- A light strip that wraps a front corner of a driverless truck, so that people see it from ahead and from the side.
- It sits in a slot in the 5 mm steel skirt. Datum: the point where the skirt's outer front and side faces would meet, at an inside angle of 95°; the corner is rounded to R80.
- The slot runs from 116 mm along the front to 249.5 mm back along the side, and is 21.3 mm high.
- Behind it: self-adhesive LED tape, 10 mm high, needs a smooth face that follows the corner.
- A chassis plate comes within 15 mm of the skirt's outer face.
- No load beyond a passing knock. Left and right corners are mirror images.
- 600 a year.

A strip bent round this corner would need a hot form, and a moulded one a tool that 600 a year won't repay. I turn the problem on its side. The lens is cut flat from 20 mm tinted acrylic, with the sheet lying level, so the whole curve is just a laser contour. Turned over, the same piece fits the other corner.

In plan it is a band 9.5 mm wide. It stands 1.5 mm proud of the skirt, so it shows from the side, and 3 mm inside it, where the cut edge gives the LED tape a smooth face. That leaves 7 mm to the chassis plate.

Thick acrylic sheet varies in thickness. The 21.3 mm slot takes a sheet well over 20 mm, and glue fills what is left. But cast sheet sold as 20 mm may measure up to 22.4 mm, which won't go in, so the order must ask for 19 to 21 mm. Each end has 0.5 mm of room.

CAD program (build123d, mm):

```python
"""Corner lens, drawn for the right front corner.

x runs across from the truck's middle, y rearward, z up from the lens's mid-height.
The brief's datum, where the skirt's outer faces would meet, lies at x = 400, y = 113.5.
"""

import math
from build123d import *

LENGTH = 1722
HALF, FRONT_Y, FRONT_R, FRONT_ANGLE, CORNER_R = 400, 90, 3000, 5, 80
SKIRT_REAR = 439
STRIP_H = 20
STRIP_X = 284
STRIP_Y = 363
STRIP_DEPTH = (-1.5, 8)


def rounded(corners, closed=True):
    """A face (or an open wire) through corners (x, y) or (x, y, radius)."""
    points, runs = [Vector(c[0], c[1]) for c in corners], []
    for k, (corner, here) in enumerate(zip(corners, points)):
        if len(corner) < 3:
            runs.append([here])
            continue
        back, on = (points[k - 1] - here).normalized(), (points[(k + 1) % len(points)] - here).normalized()
        half, r = math.acos(back.dot(on)) / 2, corner[2]
        reach = r / math.tan(half)
        runs.append([here + back * reach, here + (back + on).normalized() * (r / math.sin(half) - r), here + on * reach])
    edges = []
    for run, following in zip(runs, runs[1:] + (runs[:1] if closed else [])):
        if len(run) == 3:
            edges.append(Edge.make_three_point_arc(*run))
        edges.append(Edge.make_line(run[-1], following[0]))
    if not closed:
        return Wire(edges)
    face = Face(Wire(edges))
    return face if face.normal_at().Z > 0 else -face


def flipped(corners):
    return [(-c[0], *c[1:]) for c in reversed(corners)]


def inset(corners, d, closed=False):
    """The corners moved d to the left of their direction; radii follow."""
    points, moved = [Vector(c[0], c[1]) for c in corners], []
    for k, (corner, here) in enumerate(zip(corners, points)):
        come, go = here - points[k - 1], points[(k + 1) % len(points)] - here
        come, go = (come if closed or k else go).normalized(), (go if closed or k < len(points) - 1 else come).normalized()
        shift = Vector(-come.Y - go.Y, come.X + go.X) * (d / (1 + come.dot(go)))
        radius = [corner[2] - (d if come.cross(go).Z > 0 else -d)] if len(corner) == 3 else []
        moved.append((here.X + shift.X, here.Y + shift.Y, *radius))
    return moved


def folded(path, t):
    """Section of a bent sheet that lies t to the left of the path."""
    return rounded(path + inset(path, t)[::-1])


def plan(depth=0, rear=SKIRT_REAR):
    """The body's outline from the left rear round the front, depth inside its skin."""
    angle = math.radians(FRONT_ANGLE)
    apex = FRONT_Y - FRONT_R * (1 / math.cos(angle) - 1)
    right = [(HALF, apex + HALF * math.tan(angle), CORNER_R), (HALF, rear)]
    return inset(flipped(right) + [(0, apex, FRONT_R)] + right, depth)


def corner_band(outer, inner, start, end):
    """A band round the right front corner between two depths, from x = start to y = end."""
    with BuildSketch() as band:
        add(folded(plan(outer, end), inner - outer))
        with Locations((start, 0)):
            Rectangle(HALF, LENGTH, align=Align.MIN, mode=Mode.INTERSECT)
    return band.sketch


with BuildPart() as lens:
    extrude(corner_band(*STRIP_DEPTH, STRIP_X + 0.5, STRIP_Y - 0.5), STRIP_H / 2, both=True)

result = lens.part
```
